Two plastic connection boxes stand on top of each servo motor, and their screw holes and lead holes open into it. The joint under each box needs a seal against water jets.

Measured from the box's centre:
- The box's rim stops on the motor and leaves a recess 45 mm square and 1.2 mm high, with 4.5 mm corner radii.
- The box presses with walls 2.2 mm thick, 45 mm over the outside, and with a solid column at each corner that begins 14.3 mm out in both directions, its inner corner rounded to 3.7 mm.
- Four M3 screws pass through at ±18, ±18 mm.
- The space inside the walls must stay open for connectors and leads.
- Oil mist and heat up to about 110 °C.
- The seal must lie in place by itself while the box is lowered.
- 20,000 a year.

A flat ring cut from sheet is enough, because the box's rim already fixes the gap. NBR stands the oil, though at 110 °C it ages faster than in cooler places. A steel-rule die cuts it cheaply.

The sheet is 1.5 mm thick. Closed to 1.2 mm, it is squeezed by 20% whatever the screws' torque.

The outline is 44.6 mm square, so it drops into the recess with 0.2 mm a side. The ring is 2.2 mm wide, like the walls that press on it. At the corners it widens inward under the columns and goes right round each screw, with a 3.4 mm hole. At least 2 mm of rubber is left round every hole. As one closed ring it lies flat by itself while the box comes down over it.

The part in FreeCAD (millimetres):

```python
"""Box gasket."""

import FreeCAD as App
import Part
from FreeCAD import Vector

BOX_SCREWS = 36
COLUMN_D = 7.4
GASKET_T = 1.5
GASKET_SIZE = 44.6
GASKET_W = 2.2
CLEAR = {3: 3.4, 4: 4.5}


def mirrored(x, y):
    return [(x, y), (-x, y), (-x, -y), (x, -y)]


BOX_CORNERS = mirrored(BOX_SCREWS / 2, BOX_SCREWS / 2)


def square_plate(size, x=0, y=0):
    return Part.makeBox(size, size, GASKET_T, Vector(x - size / 2, y - size / 2, 0))


def rounded_plate(size, radius, x=0, y=0):
    plate = square_plate(size, x, y)
    uprights = [e for e in plate.Edges if abs(e.CenterOfMass.z - GASKET_T / 2) < 1e-6]
    return plate.makeFillet(radius, uprights)


def box_columns():
    """The four corners that a box's screws pass through."""
    centre = (BOX_SCREWS + COLUMN_D) / 2
    return [rounded_plate(2 * COLUMN_D, COLUMN_D / 2, x, y) for x, y in mirrored(centre, centre)]


columns = box_columns()
opening = square_plate(GASKET_SIZE - 2 * GASKET_W).cut(columns)
holes = [Part.makeCylinder(CLEAR[3] / 2, GASKET_T, Vector(x, y, 0)) for x, y in BOX_CORNERS]

gasket = rounded_plate(GASKET_SIZE, (GASKET_SIZE - BOX_SCREWS) / 2)
gasket = gasket.cut(opening).cut(holes).removeSplitter()

result = gasket
Part.show(result)
```
